Close the front of a small electronics pocket on a camera cradle. Behind it lie a motion sensor and its plugs; in front of it comes the back of a camera.

From the pocket's centre, y across and z up, in mm:
- Opening 32 x 44, corners R3.2, in a box face 38 x 50 with R3 corners
- Flush side wings, 30 high, carry four M2.5 threads at y ±22.5, z ±10
- From y = ±29.4 outward, the wings are slit and flex when clamped; the lid must not bridge the slits
- Nothing may stand proud of the lid, and it should be under 3 thick
- Keeps out dust and fingers; no seal is asked for
- Opened only for service, with a hex key
- 300 a year

A flat plate is enough, so the lid is laser-cut from 2 mm 5052-H32, then drilled and countersunk in a jig and anodised.

Its outline follows the cradle's face: 38 x 50 mm over the box, which overlaps the opening by 3 mm all round, and 30 mm high wings that reach the screws. The wings end at 54 mm overall width. That is 2.4 mm short of each slit, so the clamps can flex freely, and still leaves 1.7 mm of metal outside the countersinks.

The 90° countersinks are 5.6 mm across over 2.9 mm holes, 1.35 mm deep. The M2.5 heads lie flush, with 0.65 mm of straight hole below them. The inner corners between box and wings are rounded to 4.5 mm, like the face behind.

The part in build123d (millimetres):

```python
"""Sensor lid, drawn flat about the pocket's centre: x is the brief's y (across), y is its z (up). The back lies on z = 0; the countersunk front faces +z."""

from itertools import product as pairs
from build123d import *

CLEAR_M2_5 = 2.9
CSINK_M2_5 = 5.6
WING_H = 30
BOX_W = 38
BOX_H = 50
BOX_R = 3
BOX_BLEND = 4.5
LID_T, LID_W = 2, 54
LID_SCREWS = list(pairs((-22.5, 22.5), (-10, 10)))


def rounded(points, radii):
    """A polygon whose corners have the radii given, in order."""
    with BuildSketch() as outline:
        with BuildLine():
            Polyline(*points, close=True)
        make_face()
        for point, r in zip(points, radii):
            if r:
                fillet(outline.vertices().sort_by_distance((*point, 0))[0], r)
    face = outline.sketch.face()
    return Sketch([face if face.normal_at().Z > 0 else -face])


def both_sides(half):
    """A symmetric outline from the (x, y, radius) corners of its right half."""
    corners = half + [(-x, y, r) for x, y, r in reversed(half)]
    return rounded([c[:2] for c in corners], [c[2] for c in corners])


def cross_outline(width):
    return both_sides([(BOX_W / 2, -BOX_H / 2, BOX_R), (BOX_W / 2, -WING_H / 2, BOX_BLEND), (width / 2, -WING_H / 2, 0),
                       (width / 2, WING_H / 2, 0), (BOX_W / 2, WING_H / 2, BOX_BLEND), (BOX_W / 2, BOX_H / 2, BOX_R)])


with BuildPart() as lid:
    extrude(cross_outline(LID_W), amount=LID_T)
    with Locations(*[(y, z, LID_T) for y, z in LID_SCREWS]):
        CounterSinkHole(CLEAR_M2_5 / 2, CSINK_M2_5 / 2, counter_sink_angle=90)

result = lid.part
```
